Design the spool for the coil of a 24 V, 16 W holding brake. 10,000 a year.

It drops into a ring groove in a steel magnet body and is potted there. The groove runs from radius 22.5 to 31.5 and is 19 deep, measured from the pole face, which a moving plate strikes; nothing may stand above that face. The coil is 930 turns of 0.315 wire, about 0.35 over its enamel, so it needs about 100 mm² of section when laid closely. Both wire ends leave through a 4.2 mm hole in the groove's outer wall, 5 below the pole face.

The start of the winding lies at the bottom of the coil and must get out without crossing the turns. The coil may be powered for whole shifts, in surroundings of about 90 °C.

Every tenth of wall costs copper here. The groove is 9 wide, and the spool takes 0.2 of play on each side. With flanges of 0.95, or 1.2 at their roots, a core wall of 1.15 at most and 0.4 left free inside the rim for the wire ends, the winding space is 7 x 16.2, or 113 mm², against the 100 needed.

PBT with glass fibre flows into such walls, keeps its shape in the heat and comes in a V0 grade. Slides form the winding channel from the sides. The bore has slight draft, so that the core pin comes out.

The spool is 18.6 long. On the groove's floor it ends 0.4 below the pole face, out of the plate's reach. The flanges thicken to 1.2 at their roots, with a 0.4 radius, where the wire pushes them apart.

A slot 1.5 wide in the flange by the pole face lets the start wire out to the rim beside the turns.

CAD program (CadQuery, mm):

```python
"""Brake bobbin. z = 0 is its end by the pole face, 0.4 below that face, and z counts into the groove."""

import cadquery as cq

GROOVE_R = (22.5, 31.5)
GROOVE_DEPTH = 19
BOBBIN_L, BOBBIN_T, BOBBIN_PLAY, BOBBIN_SLOT = GROOVE_DEPTH - 0.4, 0.95, 0.2, 1.5

BOBBIN_R = (GROOVE_R[0] + BOBBIN_PLAY, GROOVE_R[1] - BOBBIN_PLAY)
BOBBIN_CORE_R, BOBBIN_ROOT_T = BOBBIN_R[0] + BOBBIN_T + 0.2, BOBBIN_T + 0.25

bobbin = (
    cq.Workplane("XZ")
    .polyline([
        (BOBBIN_R[0], 0), (BOBBIN_R[1], 0), (BOBBIN_R[1], BOBBIN_T), (BOBBIN_CORE_R, BOBBIN_ROOT_T),
        (BOBBIN_CORE_R, BOBBIN_L - BOBBIN_ROOT_T),
        (BOBBIN_R[1], BOBBIN_L - BOBBIN_T), (BOBBIN_R[1], BOBBIN_L), (BOBBIN_R[0] + 0.2, BOBBIN_L),
    ])
    .close()
    .revolve(360, (0, 0), (0, 1))
    .edges("%CIRCLE")
    .edges(cq.selectors.RadiusNthSelector(2))  # both ends of the core
    .fillet(0.4)
)

# the start wire leaves by this slot
slot = (
    cq.Workplane("XY")
    .box(10, BOBBIN_SLOT, BOBBIN_ROOT_T, centered=(False, True, False))
    .translate((BOBBIN_CORE_R + 0.5, 0, 0))
)

result = bobbin.cut(slot)
```
